Wheels and gears of a building-brick model are driven by this part, which takes a cross axle of 4.75 to 4.8 mm, 8 mm deep, and must hold it when the model is lifted. With z from the hub's centre toward the open end at z = 24, it turns at 75 rpm in a plastic bore of 7.3 mm that ends in a step at z = 18.1, with 8.8 mm of room behind the step, and in an 8.6 mm bore from z = 15 down to a ledge at 11.7 with a 6 mm hole. Torque comes from a loose metal dog: a 4.6 mm core between z = 10.4 and 14.7, with four wings from z = 11.9 up, 1.8 mm wide and 6.4 mm across. It carries 0.2 N m, 30 N inward and 20 N across, unlubricated, in 20,000 hubs a year.

Dry running in plastic bores suggests acetal, which is also springy enough to grip an axle. It is injection moulded in a two-plate mould.

A 7.1 mm sleeve runs in the front bore and an 8.4 mm hub in the rear one, each with 0.1 mm a side. The hub lies between step and ledge with 0.2 mm at each end, so pushes and pulls go into the housing.

The dog's pocket is 0.15 mm larger all round, so without torque, wheel loads reach the bearings before they reach the dog. At 0.2 N m the four wings press with about 9 MPa on average. A 0.8 mm floor parts the pocket from the axle's hole and sees about 11 MPa under 30 N.

Two ramped lands, 4.72 mm apart, pinch the axle's tips while the sleeve springs oval. The grip is estimated at 10 N and needs testing.

The gate sits on a flat sunk 0.5 mm into the hub, so that its stub turns clear of the housing.

CAD program (build123d, mm):

```python
"""Output socket. Runs in the housing's two bores, which take all loads of a wheel or gear; the dog passes only torque."""

from build123d import *

AXLE_D, AXLE_ARM, AXLE_ROOT, AXLE_DEPTH = 4.85, 1.85, 0.7, 8
AXLE_GRIP, GRIP_SPAN, GRIP_RAMP = 4.72, (18.5, 21.5), 1  # across two lands that pinch an axle of 4.75 to 4.8
FIT = 0.1
RUN = 0.15
SMALL_LEAD_IN = 0.2
SEAM_BREAK = 0.1
NOSE_FACE = 24
SLEEVE_D, CROSS_SET_BACK = 7.1, 0.3
HUB_D, HUB_END, HUB_SHOULDER, HUB_FLOOR = 8.4, 11.9, 17.9, 15.2
GATE_FLAT_AT, GATE_FLAT_DEPTH = 16.9, 0.5  # flat for the gate, from here to the hub's shoulder
DOG_D = 4.6
WING_SPAN = 6.4
WING_W = 1.8
ON = (Align.CENTER, Align.CENTER, Align.MIN)


def level(z):
    return Plane.XY.offset(z)


def corner(sketch, x, y):
    return sketch.vertices().sort_by_distance((x, y, 0))[0]


def dog_section(play=0):
    with BuildSketch() as section:
        with PolarLocations(0, 2, 0, 180):
            Rectangle(2 * WING_SPAN, WING_W + 2 * play)
        Circle(WING_SPAN / 2 + play, mode=Mode.INTERSECT)
        Circle(DOG_D / 2 + play)
    return section.sketch


with BuildPart() as socket:
    # Sleeve
    with BuildSketch(Plane.XZ) as section:
        Polygon((0, HUB_END), (HUB_D / 2, HUB_END), (HUB_D / 2, HUB_SHOULDER), (SLEEVE_D / 2, HUB_SHOULDER),
                (SLEEVE_D / 2, NOSE_FACE), (0, NOSE_FACE), align=None)
        chamfer(corner(section, HUB_D / 2, HUB_END), SMALL_LEAD_IN)
        fillet(corner(section, SLEEVE_D / 2, NOSE_FACE), SEAM_BREAK)
    revolve(axis=Axis.Z)
    # A flat keeps the gate's stub inside the hub's running circle
    with Locations((HUB_D / 2, 0, GATE_FLAT_AT)):
        Box(2 * GATE_FLAT_DEPTH, HUB_D, HUB_SHOULDER - GATE_FLAT_AT, align=ON, mode=Mode.SUBTRACT)
    # Cross hole for a brick axle, with a round, dished mouth
    with BuildSketch(level(NOSE_FACE)) as cross:
        Rectangle(SLEEVE_D, AXLE_ARM)
        Rectangle(AXLE_ARM, SLEEVE_D)
        fillet(cross.vertices().sort_by_distance((0, 0, 0))[:4], AXLE_ROOT)
        Circle(AXLE_D / 2, mode=Mode.INTERSECT)
    extrude(amount=-AXLE_DEPTH, mode=Mode.SUBTRACT)
    with BuildSketch(Plane.XZ):
        Polygon((0, NOSE_FACE), (0, NOSE_FACE - CROSS_SET_BACK - AXLE_D / 4), (AXLE_D / 2, NOSE_FACE - CROSS_SET_BACK),
                (AXLE_D / 2 + SEAM_BREAK, NOSE_FACE), align=None)
    revolve(axis=Axis.Z, mode=Mode.SUBTRACT)
    # Two ramped lands pinch the axle's tips; the sleeve springs oval and holds it with about 10 N
    with BuildSketch(Plane.XZ):
        Polygon((AXLE_GRIP / 2, GRIP_SPAN[1]), (AXLE_GRIP / 2, GRIP_SPAN[0]), (AXLE_D / 2 + FIT, GRIP_SPAN[0] - GRIP_RAMP),
                (AXLE_D / 2 + FIT, GRIP_SPAN[1] + GRIP_RAMP), align=None)
        mirror(about=Plane.YZ)
    extrude(amount=AXLE_ARM / 2, both=True)
    # Pocket in which the dog floats
    with BuildSketch(level(HUB_END)):
        add(dog_section(RUN))
    extrude(amount=HUB_FLOOR - HUB_END, mode=Mode.SUBTRACT)
    chamfer(socket.faces().sort_by(Axis.Z)[0].inner_wires()[0].edges(), SMALL_LEAD_IN)

result = socket.part
```
